A 266 kg underwater vehicle hangs from one lug. Design the member that spreads the lug's pull into the frame, with a factor of two, so 5,220 N.

Datum: the lug's middle, at the underside of the frame's rails; x to the right, y aft. The lug's foot is 12 mm thick and runs from x = -70 to 34. Two rails, 25 mm wide, run along y at x = -302 and 62. They have upright M6 screws at (-302, 80), (62, 55) and (62, 190).

A post and its fitting hang below the right rail and fill x = 47 to 77, y = -77.5 to 37.5. Another post stands against the left rail's outer side, up to the rail's top, and fills x = -339.5 to -314.5, y = -12.5 to 12.5. Float tie rods, M8, need threads at (-405, 63) and (-197, 63). Thruster jets, 66 mm in radius, pass at (-410, -150) and (-410, 275). An arm works beyond x = 77. An electronics housing lies 32 mm below the rails.

Seawater; 5 a year.

The member goes under the rails and lifts them from below. The pull then presses metal on metal, and the M6 screws only keep it in place.

By levers the right rail takes 5,220 × 302 / 364 = 4,330 N and the left one 890 N. The plate therefore forks round the post and bears on the right rail close to both sides of it, with about 2.5 mm clear of the fitting. A slimmer arm, 72 mm wide, reaches the left rail and the outer tie rod. It passes more than 100 mm from both jets and 9.5 mm behind the left post.

Laser-cut 316 of 10 mm leaves 22 mm over the housing. It can be welded to a steel lug, and it gives the M8 rods a full thread. The arm is weakest at its inner M8 hole: 890 N × 105 mm / 1,200 mm³ = 78 MPa. Between the prongs, across the lug's foot, the plate sees about 67 MPa. The yield is about 205. Inner corners of the arm have radii of 30 and 40 mm. Plate and lug are painted together.

The part in CadQuery (millimetres):

```python
"""Lifting plate. y is counted from the vehicle's bow and z from the plate's underside: the brief's datum lies at (0, 480, 10)."""

import math
import cadquery as cq

SLEEVE = 30
FRONT_Y = 25
XB = -302
XC = 62
BAY_POST_Y = (FRONT_Y, 460, 760)
LIFT_X, LIFT_Y, LIFT_T, LIFT_ARM_Y, LIFT_FORK = (-430, 75), (372, 690), 10, (502, 574), 60  # its prongs bear close on both sides of the middle post
LIFT_BOLTS = [(XB, 560), (XC, 535), (XC, 670)]
SEAM_Y = 543
RECESS_X = -150
SEAM_X = (-405, -197)


def both(centre, reach):
    return [centre - reach, centre + reach]


def pad(points, amount):
    """Extrudes an outline through (x, y, corner radius)."""
    body = cq.Workplane("XY").polyline([p[:2] for p in points]).close().extrude(amount)
    for r in sorted({p[2] for p in points}):
        corners = [p[:2] for p in points if p[2] == r]
        body = body.edges("|Z").filter(
            lambda e: any(math.dist(c, (e.Center().x, e.Center().y)) < 1e-4 for c in corners)
        ).fillet(r)
    return body


(left, right), (front, rear), (near, far), throat = LIFT_X, LIFT_Y, both(BAY_POST_Y[1], LIFT_FORK), XC - SLEEVE / 2 - 3

plate = pad(
    [
        (left, LIFT_ARM_Y[0], 6),
        (RECESS_X - 60, LIFT_ARM_Y[0], 40),
        (-40, front, 40),
        (right, front, 6),
        (right, near, 3),
        (throat, near, 6),
        (throat, far, 6),
        (right, far, 3),
        (right, rear, 6),
        (RECESS_X, rear, 6),
        (RECESS_X, LIFT_ARM_Y[1], 30),
        (left, LIFT_ARM_Y[1], 6),
    ],
    LIFT_T,
)
plate = (
    plate.faces(">Z").workplane(origin=(0, 0, 0))
    .pushPoints(LIFT_BOLTS).hole(6)  # it lifts the rails from below; the screws only keep it there
    .faces(">Z").workplane(origin=(0, 0, 0))
    .pushPoints([(x, SEAM_Y) for x in SEAM_X]).hole(8)
)

result = plate
```
